- Job: frames a graphic display and the five soft keys under it on an instrument's front, and hides the edges and fastener ends there.
- Datum: centre of the middle key, on the front face of a flat steel sheet; x right, y up.
- Display: glass 115.6 x 65.6 centred at (0, 46), standing 1.2 proud of the sheet through a sheet opening of 117 x 67.
- Keys: five rubber keys, 19 x 5.5 with round ends, at y 0 and 25 pitch, standing 4.5 proud. They move in and out and must not rub.
- Fastener ends to hide: 4.2 across, flush, at x ±66.5, y 8.5 and 83.5, and at x ±37.5, y -6.
- Surrounding key panel: 2 thick, with a notch 156.2 wide from y -7.1 up to its top edge at y 96.
- Use: fingers, wipes, splashes of buffer.
- 450 a year.

The part is a flat mask, so it is laser-cut from 2 mm acrylic, which brings it flush with the panel round it. Black sheet makes the frame disappear beside the lit display.

It measures 156 x 103, which leaves 0.1 a side in the notch and covers the four fastener ends beside the display. The two at y -6 lie across the bottom seam: bezel and panel hide them together, but for a line 0.1 wide. The display opening is 116 x 66: 0.2 clear of the glass all round, yet 0.5 a side smaller than the hole in the steel, so the raw edge is hidden. The glass ends 0.8 below the bezel's face and is sheltered from knocks.

Each key gets a slot of 19.6 x 6.1 with full round ends, 0.3 clear all round. That leaves webs of 5.4 between the keys and almost 10 between keys and display. With no holes for screws, the back is free for adhesive film.

The model, in OpenSCAD:

```openscad
// Display bezel. The origin lies behind the middle key on the back of the 1.5 thick steel sheet, so the sheet's front face, and the bezel's back, are at z 1.5.

$fn = 96;

T = 1.5;
PANEL_T = 2;
KEY_PLAY = 0.6;
SOFT_KEYS = [for (k = [-2:2]) [k * 25, 0, 19, 5.5]];
BEZEL = [[-78, 78], [-7, 96]];
SCREEN = [0, 46];
SCREEN_SIZE = [116, 66];

module block(xs, ys) {
    translate([xs[0], ys[0]])
        square([xs[1] - xs[0], ys[1] - ys[0]]);
}

// Rounded rectangles, slots or discs.
module pad(size, radius) {
    hull()
        for (x = [-1, 1], y = [-1, 1])
            translate([x * (size[0] / 2 - radius), y * (size[1] / 2 - radius)])
                circle(radius);
}

module key_holes(keys) {
    for (key = keys) {
        size = [key[2] + KEY_PLAY, key[3] + KEY_PLAY];
        translate([key[0], key[1]])
            pad(size, min(size) / 2);
    }
}

translate([0, 0, T])
    linear_extrude(PANEL_T)
        difference() {
            block(BEZEL[0], BEZEL[1]);
            translate(SCREEN)
                pad(SCREEN_SIZE, 1);
            key_holes(SOFT_KEYS);
        }
```
